At the middle of a walking robot's hips, one piece holds two drives end to end on a cross axis and carries the upper body; 60 are needed a year, for indoor use. From the axis's midpoint (x across, y back, z up), each drive reaches in with a Ø124 body to x = ±14 and a Ø80 cap to ±2, on an end plate seated at x = ±55 with eight M4 screws on a 136 mm circle from 22.5°; the waist column is a block 85.9 mm wide on z = 70, held from each side by M5 screws at y = -18, 0 and 18, z = 76.5; covers take M3 at z = ±21 on y = ±52, and under z = -70 hang an inertial unit (M3, ±40, ±16) and rest posts (M4, ±50, ±18), with cable clips (M4, x ±50.5, z -14) on y = 70. A drive peaks at 180 N m, and either leg may push up 589 N at x = ±146.

The drives need two bores on one line, the column a stiff seat above them. One milled block of 7075 gives both without a joint between.

- The outside is an octagon, 140 mm across its flats. The wall over the Ø124 bores is 8 mm at the flats and 12 mm at the corners, and the end plates' M4 screws sit in those corners. At 180 N m each takes 180 / (8 × 0.068) = 331 N.
- The bores stop at a 6 mm web in the middle, which stiffens the tube's top and bottom. In front and behind it is cut through over a height of 28 mm for the plugs, so the 9 mm rings left at the tube's ends are what joins top and bottom. Its Ø86 hole lets both caps reach in, so their ends come within 4 mm of each other.
- Two ears, 12 mm thick and 86 mm apart, take the column between them. Their screws go in from the sides, with counterbores 5.5 mm deep that keep the heads below the end plates' seats.
- Windows of 92 × 107 mm in front and behind open the way to plugs and cables. The web stands behind them as a rib for the covers' screws.

CAD program (CadQuery, mm):

```python
"""Pelvis housing. An eight-sided tube whose bores centre both hip pitch drives, with two ears for the waist column and a rib behind the covers."""

import math
import cadquery as cq

LEAD = 0.4  # lead-in chamfer
CLEARANCE = {2: 2.4, 2.5: 2.9, 3: 3.4, 4: 4.5, 5: 5.5, 6: 6.6}
COUNTERBORE = {2: 4.3, 2.5: 5.1, 3: 6.1, 4: 7.6, 5: 9.2, 6: 10.8}


def circle_of(r, count, start=0.0):
    """Points spaced evenly on a circle."""
    return [polar(r, start + k * 360 / count) for k in range(count)]


def polar(r, angle):
    return (r * math.cos(math.radians(angle)), r * math.sin(math.radians(angle)))


def four(u, v):
    """The corners of a centred rectangle."""
    return [(a * u, b * v) for a in (1, -1) for b in (1, -1)]


LARGE_D = 124
PELVIS_HALF, PELVIS_FLATS = 55, 70
PELVIS_WINDOW = (46, 53.5, 10)  # half width, half height, corner
PELVIS_RIB_Y, PELVIS_COVER_SCREWS = 52, [(0, 21), (0, -21)]
PELVIS_END_SCREWS = circle_of(68, 8, 22.5)
EAR_X, EAR_TOP, EAR_SCREWS = 43, 85, [(y, 76.5) for y in (-18, 0, 18)]
PELVIS_CLIP = (50.5, -14)
REST_POSTS, IMU_SCREWS = four(50, 18), four(40, 16)

half_x, half_z, corner = PELVIS_WINDOW

# eight-sided body with the block for the ears
ears = (
    cq.Workplane("XY")
    .box(2 * PELVIS_HALF, 52, EAR_TOP, centered=(True, True, False))
    .edges("|X and >Z")
    .fillet(5)
)
body = (
    cq.Workplane("YZ")
    .polyline(circle_of(PELVIS_FLATS / math.cos(math.radians(22.5)), 8, 22.5))
    .close()
    .extrude(PELVIS_HALF, both=True)
    .edges("|X")
    .fillet(20)
    .union(ears)
    .edges("|X")
    .edges(cq.selectors.BoxSelector((-1, -27, 69), (1, 27, 69.6)))
    .fillet(8.5)
)
gap = cq.Workplane("XY", origin=(0, 0, PELVIS_FLATS)).rect(2 * EAR_X, 100).extrude(EAR_TOP - PELVIS_FLATS)
body = body.cut(gap)

# drive seats, either side of the rib
bore = (
    cq.Workplane("XY")
    .polyline([
        (3, 0),
        (PELVIS_HALF, 0),
        (PELVIS_HALF, LARGE_D / 2 + LEAD),
        (PELVIS_HALF - LEAD, LARGE_D / 2),
        (3, LARGE_D / 2),
    ])
    .close()
    .revolve(360, (0, 0, 0), (1, 0, 0))
)
body = body.cut(bore).cut(bore.mirror("YZ"))
body = body.cut(cq.Workplane("YZ").circle(86 / 2).extrude(3, both=True))

# windows under the waist column
windows = (
    cq.Workplane("XY", origin=(0, 0, 55))
    .pushPoints([(21.5, 0), (-21.5, 0)])
    .rect(29, 48)
    .extrude(PELVIS_FLATS - 55)
    .edges("|Z")
    .fillet(8.5)
)
body = body.cut(windows)

# cover windows, deeper above and below the middle of the rib
land = cq.Workplane("XY").box(100, PELVIS_RIB_Y - 30, 60, centered=(True, False, True)).translate((0, 30, 0))
window = (
    cq.Workplane("XY")
    .box(2 * half_x, 80 - 36, 2 * half_z, centered=(True, False, True))
    .edges("|Y")
    .fillet(corner)
    .translate((0, 36, 0))
    .cut(land)
)
body = body.cut(window).cut(window.mirror("XZ"))
body = body.cut(cq.Workplane("XY").box(40, 160, 28))

cover_screws = (
    cq.Workplane("XZ", origin=(0, PELVIS_RIB_Y, 0))
    .pushPoints(PELVIS_COVER_SCREWS)
    .circle(3 / 2)
    .extrude(9)
)
body = body.cut(cover_screws).cut(cover_screws.mirror("XZ"))

end_screws = (
    cq.Workplane("YZ", origin=(PELVIS_HALF - 11, 0, 0))
    .pushPoints(PELVIS_END_SCREWS)
    .circle(4 / 2)
    .extrude(11)
)
body = body.cut(end_screws).cut(end_screws.mirror("YZ"))

# counterbored holes through the ears
ear_heads = (
    cq.Workplane("YZ", origin=(PELVIS_HALF - 5.5, 0, 0))
    .pushPoints(EAR_SCREWS)
    .circle(COUNTERBORE[5] / 2)
    .extrude(5.5)
)
ear_screws = (
    cq.Workplane("YZ", origin=(EAR_X, 0, 0))
    .pushPoints(EAR_SCREWS)
    .circle(CLEARANCE[5] / 2)
    .extrude(PELVIS_HALF - EAR_X)
    .union(ear_heads)
)
body = body.cut(ear_screws).cut(ear_screws.mirror("YZ"))

# holes in the underside
underside = cq.Workplane("XY", origin=(0, 0, -PELVIS_FLATS))
body = body.cut(underside.pushPoints(REST_POSTS).circle(4 / 2).extrude(12))
body = body.cut(underside.pushPoints(IMU_SCREWS).circle(3 / 2).extrude(12))

clip_x, clip_z = PELVIS_CLIP
clips = (
    cq.Workplane("XZ", origin=(0, PELVIS_FLATS, 0))
    .pushPoints([(clip_x, clip_z), (-clip_x, clip_z)])
    .circle(4 / 2)
    .extrude(7)
)
result = body.cut(clips)
```
